Halfway up a washing robot's hollow arm is a round opening, 66 mm across, through which a fitter reaches a cable clamp. Design its lid, 300 a year. Round the opening is a flat rim of 104 mm outside diameter, with six M6 threads evenly spaced on an 84 mm circle. A 2 mm rubber gasket covers the rim and has to be pressed to 1.6 mm. The lid carries nothing but that pressure and the push of a stray jet, about 100 N. It moves with the arm, and is sprayed with mild, oily cleaner.

Six screws on an 84 mm circle are only 42 mm apart, so the lid spans little between them and thin sheet can press the gasket evenly. I take 3.04 mm aluminium 5052, which resists the cleaner well and is painted with the arm's colour. The lid weighs under 70 g.

It is a plain disc of 102 mm, cut by laser. That covers the gasket and stops 1 mm short of the rim's edge, so a small casting error doesn't leave the lid overhanging. Six 6.6 mm holes clear the screws. With no bend, thread or marked top, it goes on either way up and in any of six positions.

CAD program (FreeCAD, mm):

```python
"""Arm plate."""

import math

import FreeCAD as App
import Part
from FreeCAD import Vector

SHEET = 3.04
LID_SCREW = 6
CLEAR = {4: 4.5, 5: 5.5, 6: 6.6, 8: 9, 10: 11, 12: 13.5}


def polar(r, angle):
    return r * math.cos(math.radians(angle)), r * math.sin(math.radians(angle))


def ring_of(r, count, start=0):
    return tuple(polar(r, start + 360 * k / count) for k in range(count))


# round, in a thick rim: the arm's wall is twisted when the robot turns on its base
line = 42  # the radius that the screws stand on
screws = ring_of(line, 6)
land = 9  # to each side of the line

thickness = SHEET
d = CLEAR[LID_SCREW]

plate = Part.makeCylinder(line + land, thickness)
holes = [Part.makeCylinder(d / 2, thickness + 2, Vector(x, y, -1)) for x, y in screws]

result = plate.cut(holes)
Part.show(result)
```
